- One of two plates that, face to face, carry 16 free rollers round a 280 mm robot wheel.
- Datum: the wheel's centre; the plates meet at z 0.
- Eight long rollers at 0°, 45° and so on: axis at radius 111, 45 mm long over their cores, pins 6 × 55.
- Eight short rollers midway between: axis at radius 127, 27 mm long, pins 4 × 35.
- Every roller's crown reaches radius 140.
- Hub: 59.96 mm spigot, four M6 bolts at radius 40, at 45°, 135° and so on.
- The other plate has M5 threads at radius 102, in line with each short roller.
- Load: 460 N on one roller, with 214 N of peak traction.
- Indoor floors. 6 needed a year.

The rollers must be caught without a bracket for each. So each plate takes half of every pin: pockets 3.03 and 2.03 mm deep shut the pins in when the plates close.

The plate is 10 mm 6061-T6, laser-cut, then held down flat while the pockets and the 60 mm hub seat are milled. That keeps the pins true to the hub. Its 134 mm radius stays 6 mm inside the rollers' crowns.

Each window clears its roller by 2.5 mm underneath and its core by 0.3 mm at each end. A short pin bears on 3.7 mm at each end. The pockets have straight walls, so the round pin first touches them along a line, with 460 / (2 × 3.7) = 62 N/mm. It beds in until the aluminium, which yields at 276 MPa, carries it: on a strip 62 / 276 = 0.225 mm wide, and so 0.225² / (8 × 2) = 0.003 mm deep. That is little beside the pocket's 0.06 mm of play.

The necks between windows are only 8.2 mm wide. An M5 screw beside each short roller ties the two plates together there, so that they bend as one.

CAD program (build123d, mm):

```python
"""Outer spider."""

import math
from collections import namedtuple
from functools import cache
from build123d import *

CUT = Mode.SUBTRACT
UP = (0, 0, 1)
DOWN = (0, 0, -1)
OUT = (1, 0, 0)
PITCH = {2: 0.4, 2.5: 0.45, 3: 0.5, 4: 0.7, 5: 0.8, 6: 1, 8: 1.25}
CLEARANCE = {2: 2.4, 2.5: 2.9, 3: 3.4, 4: 4.5, 5: 5.5, 6: 6.6, 8: 9}
LEAD_IN = 0.5
WHEEL_R = 140
ROLLER_PAIRS = 8
Roller = namedtuple("Roller", "circle length core pin pin_length")
BIG, SMALL = Roller(111, 44, 40, 6, 55), Roller(127, 26, 14, 4, 35)
THRUST, ROLLER_PLAY = 0.5, 0.3  # the core stands proud of its tyre; end play
SPIDER_T, SPIDER_R, HUB_SEAT, HUB_BOLT_R, RIM_SCREW_R = 10, 134, 60, 40, 102


def polar(r, angle):
    return r * math.cos(math.radians(angle)), r * math.sin(math.radians(angle))


def ring_of(r, count, first=0):
    return [polar(r, first + 360 * k / count) for k in range(count)]


def outline(corners):
    """A polygon; a corner (x, y, r) is rounded."""
    with BuildSketch() as sketch:
        Polygon(*[c[:2] for c in corners], align=None)
        for x, y, r in (c for c in corners if len(c) == 3):
            fillet(sketch.vertices().sort_by_distance((x, y, 0))[0], r)
    return sketch.sketch


def rect(x0, x1, y0, y1, r=0):
    return outline([(x, y, r) if r else (x, y) for x, y in ((x0, y0), (x1, y0), (x1, y1), (x0, y1))])


def spin(corners, place=Location(), mode=Mode.ADD):
    """Revolves a half section in (r, z) about the z of a place."""
    revolve(place * (Plane.XZ * outline(corners)), Axis(place.position, Plane(place).z_dir), mode=mode)


def axis_at(point, z, x=None):
    """A place whose z points along z."""
    return Plane(origin=point, z_dir=z, x_dir=x or (OUT if abs(z[0]) < 1e-6 else UP)).location


Hole = namedtuple("Hole", "at along d depth kind through head", defaults=("clear", True, None))


def clear(at, along, size, depth, sunk=False):
    return Hole(at, along, CLEARANCE[size], depth, head=2.24 * size if sunk else None)  # ISO 10642 head


def tapped(at, along, size, depth, through=False):
    return Hole(at, along, size, depth, "tapped", through)


def pilot(hole):
    """Diameter and depth of the drilling that comes first."""
    d = {"tapped": round((hole.d - PITCH.get(hole.d, 0)) * 20) / 20, "reamed": round((hole.d - 0.2) * 20) / 20, "clear": hole.d}[hole.kind]
    return d, hole.depth + (0 if hole.through else {"tapped": 2 * PITCH.get(hole.d, 0), "reamed": 1, "clear": 0}[hole.kind])


def drill(holes):
    tools = []
    for hole in holes:
        r, (d, deep) = hole.d / 2, pilot(hole)
        if isinstance(hole.head, tuple):
            mouth = [(hole.head[0] / 2, 0), (hole.head[0] / 2, hole.head[1]), (r, hole.head[1])]
        else:
            mouth = [(hole.head / 2, 0), (r, hole.head / 2 - r)] if hole.head else [(r, 0)]
        step = [(d / 2, hole.depth), (d / 2, deep)] if deep > hole.depth else []
        section = [(0, 0), *mouth, (r, hole.depth), *step, (0, deep + (0 if hole.through else 0.3 * d))]
        tools.append(axis_at(hole.at, hole.along) * hole_solid(tuple(section)))
    add(tools, mode=CUT)


@cache
def hole_solid(section):
    with BuildPart() as solid:
        spin(section)
    return solid.part


Seat = namedtuple("Seat", "at along steps")


def bore(seats):
    for seat in seats:
        r, tops = seat.steps[0][0] / 2, [LEAD_IN, *[deep for _, deep in seat.steps]]
        wall = [p for (d, deep), top in zip(seat.steps, tops) for p in ((d / 2, top), (d / 2, deep))]
        spin([(0, 0), (r + LEAD_IN, 0), *wall, (0, tops[-1])], axis_at(seat.at, seat.along), CUT)


ROLLER_ANGLES = {roller: [first + 360 * k / ROLLER_PAIRS for k in range(ROLLER_PAIRS)] for roller, first in ((BIG, 0), (SMALL, 180 / ROLLER_PAIRS))}
PIN_PLAY, PIN_CORNER = 0.06, 1


def spider_holes(outer):
    rim = [polar(RIM_SCREW_R, a) for a in ROLLER_ANGLES[SMALL]]
    return [clear((*p, -SPIDER_T), UP, 6, SPIDER_T) for p in ring_of(HUB_BOLT_R, 4, 45)] + [clear((*p, -SPIDER_T), UP, 5, SPIDER_T) if outer else tapped((*p, -SPIDER_T), UP, 5, SPIDER_T, through=True) for p in rim]


SPIDER_SEATS = [Seat((0, 0, 0), DOWN, [(HUB_SEAT, SPIDER_T)])]


def pin_pocket(roller):
    r, half = (roller.pin + PIN_PLAY) / 2, roller.pin_length / 2 + 0.5
    return rect(roller.circle - r, roller.circle + r, -half, half, PIN_CORNER + 0.05)


outer = True

with BuildPart() as spider:
    with BuildSketch():
        Circle(SPIDER_R)
        for roller, angles in ROLLER_ANGLES.items():
            half = roller.length / 2 + THRUST + ROLLER_PLAY
            window = rect(2 * roller.circle - WHEEL_R - 2.5, 2 * WHEEL_R, -half, half, 3.5)
            add([Rot(0, 0, a) * window for a in angles], mode=CUT)
    extrude(amount=-SPIDER_T)
    for roller, angles in ROLLER_ANGLES.items():
        extrude([(Rot(0, 0, a) * pin_pocket(roller)).face() for a in angles], (roller.pin + PIN_PLAY) / 2, dir=DOWN, mode=CUT)
    bore(SPIDER_SEATS)
    drill(spider_holes(outer))

result = spider.part
```
